The user turns this ring to sharpen the cross in a small sight, and a depot worker pulls it off to reach the adjusting screws beneath. Measure from the eyepiece's outer end, inward.

The eyepiece is a 15.5 mm aluminium cylinder, 4 mm long. It screws 0.3 mm in and out, about 0.6 of a turn each way. From 4.4 mm inward stands the 17 mm tube that it screws into, which does not turn with it. One screw in this tube, at 8.3 mm, stands 0.2 mm proud; four more at 13.9 mm lie flush or deeper and should be covered as far as the room allows. A neighbouring focusing grip can come as close as 14.6 mm.

The ring must turn the eyepiece without slipping, yet come off by hand without tools and go back many times. Cold wet fingers, −20 to +50 °C. 3,000 a year.

Grip and cover can be one small moulding in PC-ABS, made with a core pin. The removable fit needs an O-ring besides.

The outer 4 mm of the bore tapers from 15.6 to 15.56 mm, so it slides over the 15.5 mm eyepiece, and an O-ring 14 x 1 grips it there. A bore tight enough to turn the eyepiece by itself would not come off by hand: 0.08 mm tight, a closed ring of PC-ABS (2,300 MPa, 15.4 mm inside, 19.8 mm outside) presses with about 2.7 MPa on 166 mm², or 440 N; at a friction of 0.2 it takes some 90 N to pull off, where wet fingers manage 30 to 40 N. The bore is no wider than 15.6 mm, or the ring would rock onto the focusing grip. The O-ring lies in a groove 1.4 mm wide and 14 mm across its floor, which the eyepiece's designer is asked to turn in the middle of its cylinder. Squeezed by 0.2 mm, it holds with some 10 to 30 N against a pull. Wet or greasy it can slip round, so the ring is also keyed to the eyepiece. No screw or glue is used.

Behind this the bore opens to about 18 mm, so the ring runs free over the 17 mm tube and the screw that stands proud. The step between the two bores lies 0.4 mm from the tube's end, just more than the 0.3 mm that the eyepiece moves in. This holds only while the ring sits at its right depth: pushed on more than 0.1 mm too far, it would block the last of the eyepiece's travel and could touch the focusing grip. So a lip beyond the outer end, 0.8 mm thick with an opening of 13 mm, meets the eyepiece's end and stops the ring there. Two lugs inside this lip, 1.8 mm wide and 0.7 mm high, are the key: they drop into a slot 2 mm wide and 0.8 mm deep, which the eyepiece's designer is asked to mill across its end, and turn it.

The ring is 15.3 mm long, and 14.5 mm of this lies inward of the eyepiece's end: it reaches past the middle of the adjusting screws, and at its closest stops 0.1 mm short of the focusing grip. Outside it is 21.6 mm across with 14 shallow flutes for wet fingers, and the end toward the eye is rounded.

The part in CadQuery (millimetres):

```python
"""Eye ring of the plummet, the small sight. z = 0 is the ring's inner end and z points toward the eye; the eyepiece's outer end lies at z = 14.5."""

import math
import cadquery as cq


def tan(degrees):
    return math.tan(math.radians(degrees))


def polar(r, degrees):
    return r * math.cos(math.radians(degrees)), r * math.sin(math.radians(degrees))


def turned(profile):
    """A profile of (radius, height) revolved about the z axis."""
    return cq.Workplane("XZ").polyline(profile).close().revolve(360, (0, 0), (0, 1))


def fluted(z, d, count, wide, deep):
    """A grip's outline at height z: a circle with so many flutes."""
    land = 180 / count - math.degrees(wide / d)
    outline = cq.Workplane("XY", origin=(0, 0, z)).moveTo(*polar(d / 2, -land))
    for k in range(count):
        turn = 360 * k / count
        outline = outline.threePointArc(polar(d / 2, turn), polar(d / 2, turn + land))
        outline = outline.threePointArc(polar(d / 2 - deep, turn + 180 / count), polar(d / 2, turn + 360 / count - land))
    return outline.close().val()


def grip(d, z0, z1, count, wide, deep):
    """A fluted drum with one degree of draft."""
    taper = 2 * abs(z1 - z0) * tan(1)
    ends = [fluted(z0, d, count, wide, deep), fluted(z1, d - taper, count, wide + 0.6 * taper, deep)]
    return cq.Workplane(obj=cq.Solid.makeLoft(ends, True))


eye = grip(21.6, 0, 11, 14, 1.8, 0.5)
eye = eye.union(turned([(0, 11), (10, 11), (9.8, 15.3), (0, 15.3)]).faces(">Z").edges().fillet(1))

# the outer 4 mm slides over the eyepiece and its O-ring, the rest clears the tube
eye = eye.cut(turned([(0, 0), (9.1, 0), (9, 10.5), (8.1, 10.5), (7.7985, 10.8), (7.78, 14.5), (0, 14.5)]))

# a bar under the lip; the opening leaves its ends as lugs, which turn the eyepiece by its slot
eye = eye.union(cq.Workplane("XY", origin=(0, 0, 14.3)).box(16.4, 1.8, 1))

# the opening; the lip round it stops the ring on the eyepiece's end
eye = eye.cut(turned([(0, 13), (6.53, 13), (6.47, 16), (0, 16)]))

result = eye
```
